Upright for the welded frame of a small guided vehicle; eight are needed a year.

- Joins a base rail to the roof rail straight above it. Both are steel tubes 25 mm square with 2 mm walls; the clear height between them is 359 mm.
- A flat side sheet lies against the outer faces of both rails, so nothing may stand out beyond them.
- Carries 350 N downward from the table rails.
- When somebody drags at the docked cart, its magnets pull the roof sideways. This post's share is 250 N at its top, with both ends held against turning.
- Indoors, painted with the frame.

Sideways pull decides this post, not the weight. With both ends welded, 250 N over 359 mm bends it by 250 x 359 / 2 = 45 N m.

A 25 x 25 x 2 square tube has a section modulus of about 1,230 mm3, which gives 37 MPa; the 350 N adds 2 MPa. S235 takes that easily and welds without preparation. A thinner tube would also do, but this one is as wide as the rails. Its outer face therefore lies in their plane, the side sheet stays flat, and the weld runs round the full outline. Across the outer face the bead must be ground flush at both ends, or it would hold the sheet off the rails.

Both ends are sawn square to 359 mm. There are no holes, since nothing is fixed to it.

The model, in CadQuery:

```python
"""Mid post."""

import cadquery as cq

ROOF_Z = 510
SKIN = 1
TUBE, TUBE_WALL, TUBE_CORNER = 25, 2, 1  # the corner is the inner radius
FRAME_TOP = ROOF_Z - SKIN
BASE_Z = 100  # underside of the base frame, the castors' height
BASE_TOP = BASE_Z + TUBE
MID_POST_L = FRAME_TOP - TUBE - BASE_TOP


def frame_tube(length):
    """Square tube along x, about its middle."""
    bore = TUBE - 2 * TUBE_WALL
    inside = cq.Workplane("XY").box(length, bore, bore).edges("|X").fillet(TUBE_CORNER)
    return (
        cq.Workplane("XY")
        .box(length, TUBE, TUBE)
        .edges("|X")
        .fillet(TUBE_WALL + TUBE_CORNER)
        .cut(inside)
    )


def make_mid_post():
    return frame_tube(MID_POST_L)


result = make_mid_post()
```
